- Purpose: padding between a walking trainer's hard hip shell and the wearer's right hip.
- Datum: x outward from the wearer's middle, y forward from the hip axis, z from the support arm's mid-height.
- The shell's inner face lies at x = 185, turns in at 45° behind the hip, and ends across the back at y = −103. It spans z = −114 to +60, and its front edge is at y = 50, cut back below z = −61 to y = 30 at the bottom.
- On the shell, round z = 0, lies a belt 20 high and 2 thick, held by M5 button screws on 1 mm washers at y = ±21. Hip screws with 8.5 heads pass at y = −42 to 42, z = ±15, and must stay reachable.
- At the back a shoulder strap, 46 wide and 2 thick, rises from z = −38 round x = 107, with a like screw.
- A foam cushion, 10 thick, is glued over the upper part later and covers the screws of belt and shoulder strap.
- No screw may press on the wearer. 100 a year.

The screws set the thickness. Belt, washer and button head stack to 2 + 1 + 2.75 = 5.75 mm, so 6 mm of spacer fabric lets them lie just below its surface while nobody leans on it. Under the wearer the fabric gives by more than the 0.25 mm to spare, and flesh sinks into the notches. The foam cushion over the screws is what keeps them off the wearer, so the pad must not be worn without it. The fabric is die cut flat and glued into the shell, whose bends it follows, so it needs no forming tool.

One notch runs from y = −48 out through the front edge and is 40 mm high. It holds the belt and also clears the hip screws' heads, which reach to z = ±19.25. A second notch at the back starts at z = −39 and is open at the top, so the shoulder strap lies in it and leaves upward.

Behind the hip the pad hangs 32 mm below the shell and covers its hard lower edge. Toward the front its outline comes back to the shell's, with rounded corners.

The model, in build123d:

```python
"""Right hip pad."""

import functools
import math
from build123d import *

SEAM_X = 225
DISC_Z = -27
SHELL_T = 3
HIP_PAD_T = 6
ARM_Z = 1046
ARM_T = 10
ARM_X = SEAM_X + DISC_Z
ARM_ROOT_Y = -106
ARM_ROOT = (136, 158)
ARM_ROWS = 15
LUG_SCREW = (109.5, -22)
WING_Z, WING_TOP = 932, 1106
PACK_Y = -125
CUT = Mode.SUBTRACT


def outline(points):
    """A polygon; a third number rounds that corner."""
    area = sum(a[0] * b[1] - b[0] * a[1] for a, b in zip(points, [*points[1:], points[0]]))
    with BuildSketch() as sketch:
        Polygon(*[p[:2] for p in points][:: 1 if area > 0 else -1], align=None)
        for x, y, radius in (p for p in points if len(p) > 2):
            fillet(sketch.vertices().sort_by_distance((x, y, 0))[0], radius)
    return sketch.sketch


def oblong(x0, x1, y0, y1, radius=0):
    with BuildSketch() as sketch:
        with Locations(((x0 + x1) / 2, (y0 + y1) / 2)):
            RectangleRounded(abs(x1 - x0), abs(y1 - y0), radius) if radius else Rectangle(abs(x1 - x0), abs(y1 - y0))
    return sketch.sketch


def slab(sketch, z0, z1, mode=Mode.ADD, plane=Plane.XY):
    """Extrudes a sketch between two heights."""
    return extrude(plane.offset(z0) * sketch, amount=z1 - z0, dir=plane.z_dir, mode=mode)


def bends_of(path):
    """Each corner (x, y, radius) of a strap's centre line: where its arc starts and ends, its centre, radius and turn to the left."""
    arcs = []
    for before, (x, y, radius), after in zip(path, path[1:], path[2:]):
        corner = Vector(x, y)
        a, b = (corner - Vector(*before[:2])).normalized(), (Vector(*after[:2]) - corner).normalized()
        turn = math.atan2(a.cross(b).Z, a.dot(b))
        reach = radius * math.tan(abs(turn) / 2)
        start = corner - a * reach
        arcs.append((start, corner + b * reach, start + Vector(-a.Y, a.X) * math.copysign(radius, turn), radius, math.degrees(turn)))
    return arcs


def band(path, thickness):
    """The section of a strap or bent sheet along its centre line."""
    first, last, arcs = Vector(*path[0]), Vector(*path[-1]), bends_of(path)
    ways = [(arcs[0][0] - first).normalized(), (last - arcs[-1][1]).normalized()]
    left = [Vector(-w.Y, w.X) * (thickness / 2) for w in ways]
    with BuildSketch() as sketch:
        with BuildLine():
            for side in (1, -1):
                point = first + left[0] * side
                for start, _, centre, radius, turn in arcs:
                    arm = (start - centre) * (1 - side * math.copysign(thickness / 2, turn) / radius)
                    Line(point, centre + arm)
                    point = centre + arm.rotate(Axis.Z, turn)
                    ThreePointArc(centre + arm, centre + arm.rotate(Axis.Z, turn / 2), point)
                Line(point, last + left[1] * side)
            Line(first + left[0], first - left[0])
            Line(last + left[1], last - left[1])
        make_face()
    return sketch.sketch


ARM_IN = ARM_X - ARM_T
ARM_SLANT = ARM_X - ARM_ROOT[1]  # the arm turns in at 45 degrees by this much


def wing_path(depth, radii=(32, 20)):
    """The line that lies so far inside the pelvic arm."""
    lean, (side, rear) = depth * math.tan(math.radians(22.5)), radii
    return [(ARM_IN - depth, 58), (ARM_IN - depth, ARM_ROOT_Y + ARM_SLANT + lean, side - depth), (ARM_IN - ARM_SLANT - lean, ARM_ROOT_Y + depth, rear - depth), (84, ARM_ROOT_Y + depth)]


WING_PAD = wing_path(SHELL_T + HIP_PAD_T / 2)
WING_FRONT, CUSHION_Z, TAIL_EDGE = 50, 985, 134
WING_CREST = [(WING_FRONT, WING_TOP - 4, 16), (-45, WING_TOP), (-120, WING_TOP)]


def wing(path, thickness, side_view, *openings):
    with BuildPart() as piece:
        slab(band(path, thickness), -200, WING_TOP - ARM_Z)
        slab(outline([(y, z - ARM_Z, *r) for y, z, *r in [*side_view, *WING_CREST]]), 0, ARM_X, Mode.INTERSECT, Plane.YZ)
        for opening in openings:
            slab(opening, 150, ARM_X, CUT, Plane.YZ)
    return piece.part


@functools.cache
def make_right_hip_pad():
    with BuildPart() as pad:  # belt, strap tail and their screws lie sunk in its two notches
        add(wing(WING_PAD, HIP_PAD_T, [(-120, 900), (-12, 900, 40), (30, WING_Z, 30), (WING_FRONT, CUSHION_Z, 30)], oblong(-48, 70, -ARM_ROWS - 5, ARM_ROWS + 5, 5)))
        slab(oblong(70, TAIL_EDGE, LUG_SCREW[1] - 17, 80, 3), 0, -PACK_Y, CUT, Plane.XZ)
    return pad.part


result = make_right_hip_pad()
```
